Slack umbilical and lifting gear rub on the deck of an underwater vehicle. A sacrificial strip on each side of its centre slot takes the wear, and its screws also hold the deck's middle down.

- The strip lies flat on the deck, along a girder. The deck sheet is 12 mm thick and has clearance slots under the screws.
- The girder below has four M6 threads in a row, at ±192 and ±589 mm from the strip's middle.
- The deck ends 77 mm beyond the aftmost thread.
- Nothing may catch a rope: no raised heads.
- Temperature runs from a sunlit deck to water near freezing.
- Two a year, replaced when worn.

A wear strip should be soft to the rope and cheap to replace, so it is PP, routed from sheet: 1,280 × 50 × 6 mm. It runs 51 mm past the end screws and stops short of the deck's edge.

PP shrinks up to 0.4 % against the aluminium below. At the end screws that is 589 × 0.004 = 2.4 mm, enough to load a screw sideways in a round hole. All four holes are therefore slots along the strip, with 2.5 mm of travel each way at the ends and 1 mm at the inner pair, so the strip shrinks toward its middle.

The slots are countersunk for M6 heads over their whole length, and on a new strip no head stands up wherever the strip has moved. The countersinks are 3.4 deep, which leaves 2.6 mm of plastic under each head.

As drawn, the strip has no depth to wear: the heads lie flush, and 1 mm of wear leaves them standing 1 mm up, where they catch a rope. Before it is made, it must become 8 mm thick with the heads sunk 2 mm below its face, which keeps 2.6 mm under them and the same screws; it is then replaced before 2 mm has worn off.

The model, in FreeCAD:

```python
"""Deck strip."""

import math
import FreeCAD as App
import Part
from FreeCAD import Vector

SKIN = 12
SKIN_SLIP = 0.004
CLEAR = {4: 4.5, 5: 5.5, 6: 6.6, 8: 9, 10: 11, 12: 13.5, 16: 17.5, 20: 22}
SINK = 2.24  # ISO 10642 head
STRIP_WIDTH, STRIP_T, DECK_STRIP = 50, 6, (2220, 3500)  # chafing strips
STRIP_SCREWS = (-0.46, -0.15, 0.15, 0.46)  # shares of a strip's length


def slip(point, middle):
    """How far a panel moves on the frame, that far from its middle."""
    return math.ceil(2 * SKIN_SLIP * (point - middle).Length) / 2


def sunk_slots(points, size, middle):
    """Countersunk slots that point at a panel's middle, each as long as the panel moves there. Their screws are set snug, and kept by thread locker."""
    half, rim, tools = CLEAR[size] / 2, SINK * size / 2, []
    up = Vector(0, 0, 1)
    for point in points:
        travel = slip(point, middle)
        profile = [(-half, -SKIN), (half, -SKIN), (half, half - rim),
                   (rim, 0), (-rim, 0), (-half, half - rim)]
        corners = [Vector(-travel, y, z) for y, z in profile]
        wire = Part.makePolygon(corners + corners[:1])
        slot = Part.Face(wire).extrude(Vector(2 * travel, 0, 0))
        ends = []
        for x, turn in ((-travel, 90), (travel, -90)):
            shank = Part.makeCylinder(half, SKIN + half - rim, Vector(0, 0, -SKIN), up, 180)
            head = Part.makeCone(half, rim, rim - half, Vector(0, 0, half - rim), up, 180)
            for end in (shank, head):
                end.rotate(Vector(0, 0, 0), up, turn)
                end.translate(Vector(x, 0, 0))
                ends.append(end)
        slot = slot.multiFuse(ends).removeSplitter()
        direction = point - middle
        slot.rotate(Vector(0, 0, 0), up, math.degrees(math.atan2(direction.y, direction.x)))
        slot.translate(point)
        tools.append(slot)
    return tools


length = DECK_STRIP[1] - DECK_STRIP[0]
strip = Part.makeBox(length, STRIP_WIDTH, STRIP_T, Vector(-length / 2, -STRIP_WIDTH / 2, -STRIP_T))
for slot in sunk_slots([Vector(share * length, 0, 0) for share in STRIP_SCREWS], 6, Vector(0, 0, 0)):
    strip = strip.cut(slot)

result = strip.removeSplitter()
Part.show(result)
```
